Needed: the bracket that holds a springy bumper band off the side of a driverless truck. There are two a side, 800 a year in all.

- Truck side: a flat steel plate with two M8 threads, one 33 mm above the other.
- Band: 1.5 mm thick and 65 high, its inner face 55.5 mm from the plate. It has two holes for M6 screws, also 33 apart and at the same heights, 48 mm further back along the truck.
- The band goes on last and comes off often, with screws from outside only; nobody can reach behind it with a spanner.
- Somebody may pull the band along the truck with 400 N, shared by the two brackets of that side.
- Wet floors, knocks.

The two pairs of screws lie 48 mm apart along the truck, which suits a Z: one leg runs forward on the side plate, a web stands out, and the other leg runs back along the band. The outer leg then never covers the M8 heads, and a driver reaches them straight from outside.

The part is 4 mm S235, laser-cut and bent twice at an inside radius of 4, then powder coated. It is 65 mm high, like the band, so the band is backed over its full height. With 200 N on a web about 51 mm long, the root sees 10.3 N m on 173 mm³, or 59 MPa. A hard knock bends this bracket before it hurts the chassis.

The inner leg has two 9 mm holes for M8. The outer has two 8.7 mm holes for M6 clinch nuts, so the band's screws need no spanner behind.

CAD program (build123d, mm):

```python
"""Bumper stay."""

import math
from build123d import *

BODY_HALF = 400
BAND_HALF = 457
BAND_T = 1.5
BAND_Z = (60, 125)
STAY_Y, STAY_T, STAY_LEG, STAY_SCREW_Z = (300, 665), 4, 40, (76, 109)
CUT = Mode.SUBTRACT
LEFT = (-1, 0, 0)
RIGHT = (1, 0, 0)
AFT = (0, 1, 0)
FOOTED = (Align.CENTER, Align.CENTER, Align.MIN)
CLEAR = {3: 3.4, 4: 4.5, 5: 5.5, 6: 6.6, 8: 9, 10: 11, 12: 13.5, 16: 17.5}
CLINCH = {4: (5.4, 7.9, 2), 5: (6.4, 8.7, 2), 6: (8.7, 11, 4)}  # self-clinching nuts: hole in the sheet, body, height


def outline(*points, on=Plane.XY):
    """A face through corners (u, v) or (u, v, radius)."""
    spots, legs = [Vector(p[0], p[1]) for p in points], []
    for k, p in enumerate(spots):
        radius = points[k][2] if len(points[k]) > 2 else 0
        a, b = (spots[k - 1] - p).normalized(), (spots[(k + 1) % len(spots)] - p).normalized()
        half = math.radians(a.get_angle(b)) / 2
        reach = radius / math.tan(half)
        legs.append((p + a * reach, p + (a + b).normalized() * (radius / math.sin(half) - radius) if radius else None, p + b * reach))
    edges = []
    for (start, middle, end), following in zip(legs, legs[1:] + legs[:1]):
        if middle:
            edges.append(Edge.make_three_point_arc(start, middle, end))
        if (following[0] - end).length > 1e-6:
            edges.append(Edge.make_line(end, following[0]))
    face = Face(Wire(edges))
    return on * (face if face.normal_at().Z > 0 else -face)


def folded(points, t, radius, on=Plane.XY):
    """The section of a bent sheet whose one face runs through the points; the metal lies to their left. A point's third number is its own inside radius."""
    spots = [Vector(p[0], p[1]) for p in points]
    ways = [(b - a).normalized() for a, b in zip(spots, spots[1:])]
    near, far = [], []
    for k, p in enumerate(spots):
        a, b = ways[max(k - 1, 0)], ways[min(k, len(ways) - 1)]
        turn, r = a.cross(b).Z, points[k][2] if len(points[k]) > 2 else radius
        q = p + Vector(-a.Y - b.Y, a.X + b.X) * (t / (1 + a.dot(b)))
        bent = abs(turn) > 1e-9
        near.append((p.X, p.Y, bent * (r + t * (turn > 0))))
        far.append((q.X, q.Y, bent * (r + t * (turn < 0))))
    return outline(*near, *reversed(far), on=on)


def facing(point, way, x_dir=None):
    """A place at the point whose z axis runs along way."""
    return Location(Plane(point, x_dir=x_dir or (AFT if abs(Vector(way).normalized().X) > 0.99 else Vector(RIGHT) - Vector(way).normalized() * Vector(way).normalized().X), z_dir=way))


def boss(d, length, way, *points, mode=Mode.ADD):
    with Locations(*[facing(p, way) for p in points]):
        Cylinder(d / 2, length, align=FOOTED, mode=mode)


def holes(d, depth, way, *points):
    boss(d, depth, way, *points, mode=CUT)


def slab(face, start, end, mode=Mode.ADD):
    """Extrudes a face that lies on a main plane from start to end along the axis across it."""
    way = Vector(*(abs(round(v)) for v in face.normal_at()))
    extrude(face.moved(Location(way * start)), end - start, dir=way, mode=mode)


STAY_SCREWS = [(y - 24, z) for y in STAY_Y for z in STAY_SCREW_Z]
BAND_SCREWS = [(y + 24, z) for y in STAY_Y for z in STAY_SCREW_Z]

out, middle = BAND_HALF - BAND_T - BODY_HALF, sum(BAND_Z) / 2
with BuildPart() as stay:
    slab(folded([(STAY_T, -STAY_LEG), (STAY_T, -STAY_T / 2), (out, -STAY_T / 2), (out, STAY_LEG)], STAY_T, STAY_T), BAND_Z[0] - middle, BAND_Z[1] - middle)
    holes(CLEAR[8], STAY_T, RIGHT, *[(0, y - STAY_Y[0], z - middle) for y, z in STAY_SCREWS[:2]])
    holes(CLINCH[6][0], STAY_T, LEFT, *[(out, y - STAY_Y[0], z - middle) for y, z in BAND_SCREWS[:2]])

result = stay.part
```
